Design the hollow output spindle of a robot wrist, which carries the welding torch. Distances are in mm behind the tool face.

- Tool: a mount with a 55 pilot bore, 3.5 deep, and a 75 bore that reaches back to 21; six M4 screws on a 63 circle, 8 deep in the spindle; a 4 mm locating pin on that circle, midway between two screws, with a 5.5 x 2 collar below the face; a 5 mm sight hole at 16 for a zero mark, 60 deg anticlockwise from the pin as seen from the front.
- Fixed cap: from 23 on, with a 3 mm zero hole in its side.
- Shaft seal, 65 bore: 23 to 29.
- Crossed roller bearing, 60 bore: 32 to 40.
- Lock nut, M58 x 1.5: 40 to 50.
- Bevel gear, 54 bore: 50 to 71, with a 5 x 5 x 16 key and three M4 cone-point screws at 59.
- Tail seal, 45 bore: 86.5 to 90.5.

An 18 mm cable bends through the middle, so leave all the passage you can. Peak loads are 15 N m of torque and 98 N m of bending. Grease inside, spatter outside; 400 a year.

Everything except the tool slides on from the rear, so the outside steps down that way: 74, 65, 60, the M58 thread, 54 and 45 mm. It is one C45 turning. Both seal tracks, 65 and 45 mm, are induction-hardened to 55 HRC and ground, because a lip with grit under it would groove soft C45, which is only about 200 HB. The tail's finished wall is too thin to harden safely, so its track is hardened about 1 mm deep while the bore is still undersize; then the bore is opened to 41 and the track ground.

The bore is 45 mm, narrowing to 41 in the tail, where the 45 mm seal leaves a 2 mm wall. Strength is no issue: 98 N m at the bearing's seat, 60 mm outside and 45 inside, gives about 7 MPa.

The shoulder at 32 mm takes the bearing, and a relief behind its seat lets the thread run out. The key seat is 3 mm deep and leaves 2.7 mm to the bore at its front end, where the bore begins to widen. At 15 N m the key sees 556 N, about 25 MPa. Three shallow dimples take the gear's cone points.

The face has a 55 mm spigot, 3 mm high, six M4 threads 10 mm deep, and the pin's hole with a 6 x 2.1 mm counterbore for its collar. A 3 mm hole in the rim marks zero.

The model, in build123d:

```python
"""Tool flange. The tool face is at z = 100 and looks along +z, so a point at z lies 100 - z behind it."""

import math
from typing import NamedTuple
from build123d import *

def slot(x, y, length, width):
    return [(x - (length - width) / 2, y, width / 2), (x + (length - width) / 2, y, width / 2)]


def polar(r, angle):
    return r * math.cos(math.radians(angle)), r * math.sin(math.radians(angle))


def circle_of(count, pcd, start=0):
    return [polar(pcd / 2, start + 360 * k / count) for k in range(count)]


def top_face(x, y, z):
    return Plane((x, y, z), (1, 0, 0), (0, 0, 1))


def radial_face(r, angle, z):
    return Plane((*polar(r, angle), z), (0, 0, 1), (*polar(1, angle), 0))


COARSE = {3: 0.5, 4: 0.7, 5: 0.8, 6: 1.0, 8: 1.25, 10: 1.5, 12: 1.75}  # pitch of each metric thread


class Pocket(NamedTuple):
    """A milled face, recess or bore: all within the outline goes, from `over` above the face to `depth` below it."""
    face: Plane
    outline: list
    depth: float = 0
    over: float = 0
    lead: float = 0  # chamfer at the mouth of a bore


class Holes(NamedTuple):
    """Drilled holes, tapped if they have a pitch; `sink` is a counterbore's diameter and depth."""
    face: Plane
    at: list
    d: float
    depth: float
    pitch: float = 0
    through: bool = False
    sink: tuple = ()
    over: float = 0


def tapped(face, at, size, depth, through=False, pitch=0, **more):
    return Holes(face, at, size, depth, pitch or COARSE[size], through, **more)


FLANGE_OUT = 100
FIT = 0.04
WITNESS = (3, 2)  # a pair of such holes lines up across a joint at its zero


def witness(face):
    return Holes(face, [(0, 0)], *WITNESS, over=1)


WRIST_TOP = 8
WRIST_FRONT = 66
BEVEL_SET_Z = 41
BEVEL_SET_ANGLES = (90, 210, 330)
BEVEL_HUB = (54, 64, 29)
WHEEL_KEY, WHEEL_KEY_ANGLE, WHEEL_KEY_DEPTHS = (5, 16), 270, (3, 2.3)  # DIN 6885 A, and its depth in shaft and hub
J6_NUT_THREAD = (58, 1.5)
J6_NUT_AT = 50
J6_NUT_RELIEF = (55.6, 2.65)
TAIL_SEAL = (45, 52, 4)
J6_BEARING, J6_BEARING_AT, J6_SEAL = (60, 76, 8), 60, (65, 75, 6)
WRIST_CAP_T = 11
FLANGE_BORE, FLANGE_SPIGOT, FLANGE_D, FLANGE_SCREWS = 45, (55, 3), 74, circle_of(6, 63)
FLANGE_TAIL_D, FLANGE_TAIL_BORE, FLANGE_BORE_STEP = TAIL_SEAL[0], 41, (48, 52)  # both seal tracks are hardened to 55 HRC and ground; the tail is bored to size after hardening
TORCH_DOWEL, FLANGE_DOWEL_AT, TORCH_DOWEL_HOLE_DEEP = (4, 20), [polar(31.5, 30)], 8  # one pin clocks the tool to the flange
DIAMOND_SEAT = (6, 2.1)
FLANGE_HOLES = tapped(top_face(0, 0, FLANGE_OUT), FLANGE_SCREWS, 4, 10)
FLANGE_DOWEL_HOLE = Holes(FLANGE_HOLES.face, FLANGE_DOWEL_AT, TORCH_DOWEL[0], TORCH_DOWEL_HOLE_DEEP, sink=DIAMOND_SEAT)
WHEEL_KEY_SEAT = Pocket(radial_face(BEVEL_HUB[0] / 2, WHEEL_KEY_ANGLE, BEVEL_SET_Z), slot(0, 0, WHEEL_KEY[1], WHEEL_KEY[0]), WHEEL_KEY_DEPTHS[0])
J6_MARK_Z = 84
FLANGE_MARK = witness(radial_face(FLANGE_D / 2, 90, J6_MARK_Z))
FLANGE_DIMPLES = [Holes(radial_face((BEVEL_HUB[0] - FIT) / 2, angle, BEVEL_SET_Z), [(0, 0)], 4.2, 0.2, over=1) for angle in BEVEL_SET_ANGLES]  # for the bevel wheel's cone points


def arcs(outline, inset=0):
    """Centre, radius, start angle and sweep of each arc of an outline that is drawn in by inset."""
    normals = [math.atan2(y1 - y0, x1 - x0) - math.acos((r0 - r1) / math.hypot(x1 - x0, y1 - y0)) for (x0, y0, r0), (x1, y1, r1) in zip(outline, outline[1:] + outline[:1])]
    return [(x, y, r - inset, a, (b - a) % math.tau if r > 0 else -((a - b) % math.tau)) for (x, y, r), a, b in zip(outline, normals[-1:] + normals, normals)]


def profile(outline, inset=0):
    if len(outline) == 1:
        return Wire.make_circle(outline[0][2] - inset, Plane((*outline[0][:2], 0)))
    bends = [[Vector(x + r * math.cos(a + sweep * f), y + r * math.sin(a + sweep * f)) for f in (0, 0.5, 1)] for x, y, r, a, sweep in arcs(outline, inset)]
    return Wire([edge for bend, following in zip(bends, bends[1:] + bends[:1]) for edge in (Edge.make_three_point_arc(*bend), Edge.make_line(bend[2], following[0]))])


def prism(outline, plane, low, high, inset=0):
    return Solid.extrude(plane.offset(low) * Face(profile(outline, inset)), plane.z_dir * (high - low))


def turned(points, plane=Plane.XY):
    """A solid of revolution about the plane's normal, from points (radius, height) or (radius, height, fillet)."""
    face = Face(Wire.make_polygon([(r, 0, z) for r, z, *_ in points]))
    for r, z, radius in (p for p in points if len(p) == 3):
        face = face.fillet_2d(radius, [face.vertices().sort_by_distance((r, 0, z))[0]])
    return plane * Solid.revolve(face, 360, Axis.Z)


def tube(bore, d, low, high, plane=Plane.XY):
    return turned([(bore / 2, low), (d / 2, low), (d / 2, high), (bore / 2, high)], plane)


def drill_depth(holes):
    """How deep the drill's full diameter goes."""
    return holes.depth + (0.3 if holes.through else 3 * holes.pitch)


def cutters(feature):
    """What the tools take away for a Pocket or for Holes."""
    if isinstance(feature, Pocket):
        if not feature.lead:
            return [prism(feature.outline, feature.face, -feature.depth, feature.over)]
        r = feature.outline[0][2]
        return [turned([(0, -feature.depth), (r, -feature.depth), (r, -feature.lead), (r + feature.lead, 0), (0, 0)], feature.face)]
    r, core, end = feature.d / 2, (feature.d - feature.pitch) / 2, -drill_depth(feature)
    tip = [(0, end), (r, end)] if feature.through else [(0, end - 0.6 * core), (core, end), *([(core, -feature.depth), (r, -feature.depth)] if feature.pitch else [])]
    mouth = [(r, -feature.sink[1]), (feature.sink[0] / 2, -feature.sink[1]), (feature.sink[0] / 2, feature.over)] if feature.sink else [(r, feature.over)]
    hole = turned([*tip, *mouth, (0, feature.over)])
    return [feature.face.location * Pos(x, y) * hole for x, y in feature.at]


def machine(*features):
    for feature in features:
        add(cutters(feature), mode=Mode.SUBTRACT)


FLANGE_STEP = J6_BEARING_AT + 0.3  # the bearing's seat ends short of the nut
FLANGE_PROFILE = [(FLANGE_TAIL_BORE / 2 + 0.5, WRIST_TOP), (FLANGE_TAIL_D / 2 - 0.7, WRIST_TOP), (FLANGE_TAIL_D / 2, WRIST_TOP + 1.5), (FLANGE_TAIL_D / 2, BEVEL_HUB[2] + 1),
                  (BEVEL_HUB[0] / 2 - 0.5, BEVEL_HUB[2] + 1), ((BEVEL_HUB[0] - FIT) / 2, BEVEL_HUB[2] + 1.5), ((BEVEL_HUB[0] - FIT) / 2, J6_NUT_AT + 0.5),
                  (J6_NUT_THREAD[0] / 2 - 1, J6_NUT_AT + 0.5), (J6_NUT_THREAD[0] / 2, J6_NUT_AT + 1.5), (J6_NUT_THREAD[0] / 2, FLANGE_STEP),
                  (J6_BEARING[0] / 2 - 0.4, FLANGE_STEP), (J6_BEARING[0] / 2, FLANGE_STEP + 0.4), (J6_BEARING[0] / 2, J6_BEARING_AT + J6_BEARING[2]),
                  (J6_SEAL[0] / 2 - 0.6, J6_BEARING_AT + J6_BEARING[2]), (J6_SEAL[0] / 2, J6_BEARING_AT + J6_BEARING[2] + 1.5), (J6_SEAL[0] / 2, WRIST_FRONT + WRIST_CAP_T + 1),
                  (FLANGE_D / 2, WRIST_FRONT + WRIST_CAP_T + 1), (FLANGE_D / 2, FLANGE_OUT - 0.5), (FLANGE_D / 2 - 0.5, FLANGE_OUT), ((FLANGE_SPIGOT[0] - FIT) / 2, FLANGE_OUT),
                  ((FLANGE_SPIGOT[0] - FIT) / 2, FLANGE_OUT + FLANGE_SPIGOT[1] - 0.5), (FLANGE_SPIGOT[0] / 2 - 0.5, FLANGE_OUT + FLANGE_SPIGOT[1]),
                  (FLANGE_BORE / 2 + 0.5, FLANGE_OUT + FLANGE_SPIGOT[1]), (FLANGE_BORE / 2, FLANGE_OUT + FLANGE_SPIGOT[1] - 0.5),
                  (FLANGE_BORE / 2, FLANGE_BORE_STEP[1]), (FLANGE_TAIL_BORE / 2, FLANGE_BORE_STEP[0]), (FLANGE_TAIL_BORE / 2, WRIST_TOP + 0.5)]

with BuildPart() as flange:
    add(turned(FLANGE_PROFILE))
    add(tube(J6_NUT_RELIEF[0], J6_NUT_THREAD[0] + 1, FLANGE_STEP - J6_NUT_RELIEF[1], FLANGE_STEP), mode=Mode.SUBTRACT)
    machine(FLANGE_HOLES, FLANGE_DOWEL_HOLE, WHEEL_KEY_SEAT, *FLANGE_DIMPLES, FLANGE_MARK)

result = flange.part
```
